A servo reads its arm's angle from a potentiometer under the output gear. This part joins the two.
- Potentiometer end: a blade 1.0 mm thick, 2 mm wide and 2.4 mm tall. Heights are taken from the blade's foot.
- Gear end: an oblong socket, 2.5 x 3.2 mm, facing down, from height 4.8 to 7.2. The 2.5 mm side lies across the blade's thickness direction, that is, along the blade's width.
- In between it turns inside a fixed hole of Ø4.06 mm that ends at height 4.5.
- Turns 95 degrees each way with hardly any torque, but any play becomes an error at the arm.
- The two axes may be slightly out of line, and the potentiometer's track must not feel it.
- Pushed in by hand, 20,000 a year, in vibration and grease.

No play and no side load pull against each other, so each end grips in one direction and slides in the other. At the foot a fork grips the blade's faces and can slide along its width. At the top an oblong tang grips across the socket's 2.5 mm and can slide along its 3.2 mm. The two slides are at right angles, so an offset between the axes is taken up.

The grip comes from small ribs, 0.2 mm oversize in total at each end. The fork's prongs spring over the blade, and a 0.6 mm slit lets the tang close. Slit and fork stop 1 mm apart, so the middle stays stiff in twist.

The body is 3.4 mm across, leaving 0.33 mm a side in the hole for the prongs to spread. Acetal is springy and slides well, and the part moulds in one simple pull, with lead-ins at both ends for fitting by hand.

The model, in CadQuery:

```python
"""Coupling. Takes the output's angle down to the potentiometer. Its fork and its split, oblong tang spring on their partners with crush ribs,
without play, and slide at right angles to each other, which keeps side loads off the track"""

from math import radians, tan
import cadquery as cq

DRAFT = 0.5
LEAD_IN = 0.3
SOCKET_W, SOCKET_L, SOCKET_DEPTH = 2.5, 3.2, 2.4
BLADE_T = 1.0
FORK_DEPTH = 2.7
TANG_PLAY, TANG_R, SLIT_W, SLIT_DEPTH = 0.1, 0.8, 0.6, 3.2
CRUSH, CRUSH_RIB_R, CRUSH_RIB_PITCH = 0.2, 0.25, 1.1              # the ribs stand this much oversize
COUPLING_D = 3.4
COUPLING_L = 4.7


def turned(profile):
    """A body of revolution about z from (radius, z) corners."""
    return cq.Workplane("XZ").polyline(profile).close().revolve(360, (0, 0, 0), (0, 1, 0))


def drafted(d, z0, z1, angle=DRAFT):
    """A round pin that is d across at z0 and narrows toward z1."""
    return turned([(0, z0), (d / 2, z0), (d / 2 - abs(z1 - z0) * tan(radians(angle)), z1), (0, z1)])


jaw, top = (BLADE_T + TANG_PLAY) / 2, COUPLING_L + SOCKET_DEPTH - 2 * TANG_PLAY
r = CRUSH_RIB_R

tang = (
    cq.Workplane("XY", origin=(0, 0, COUPLING_L))
    .rect(SOCKET_W - TANG_PLAY, SOCKET_L - 2 * TANG_PLAY)
    .extrude(top - COUPLING_L)
    .edges("|Z").fillet(TANG_R)
    .faces(">Z").edges().chamfer(LEAD_IN)
)
tang_rib = turned([(0, COUPLING_L), (r, COUPLING_L), (r, top - 0.8), (r / 4, top - 0.35), (0, top - 0.35)])
tang_ribs = (
    cq.Workplane("XY")
    .rarray(SOCKET_W + CRUSH - 2 * r, CRUSH_RIB_PITCH, 2, 2)
    .eachpoint(lambda loc: tang_rib.val().moved(loc))
)
slit = (
    cq.Workplane("XY", origin=(0, 0, top - SLIT_DEPTH))
    .box(SLIT_W, 2 * COUPLING_D, SLIT_DEPTH, centered=(True, True, False))
)

fork = (
    cq.Workplane("YZ")
    .polyline([(-jaw - 0.2, 0), (jaw + 0.2, 0), (jaw, 0.3), (jaw, FORK_DEPTH), (-jaw, FORK_DEPTH), (-jaw, 0.3)])
    .close()
    .extrude(COUPLING_D, both=True)
)
fork_rib = turned([(0, 0.4), (r / 4, 0.4), (r, 0.9), (r, FORK_DEPTH), (0, FORK_DEPTH)])
fork_ribs = (
    cq.Workplane("XY")
    .rarray(CRUSH_RIB_PITCH, BLADE_T - CRUSH + 2 * r, 2, 2)
    .eachpoint(lambda loc: fork_rib.val().moved(loc))
)

coupling = (
    drafted(COUPLING_D, 0, COUPLING_L)
    .union(tang)
    .union(tang_ribs)
    .cut(slit)
    .cut(fork)
    .union(fork_ribs)
)

result = coupling
```
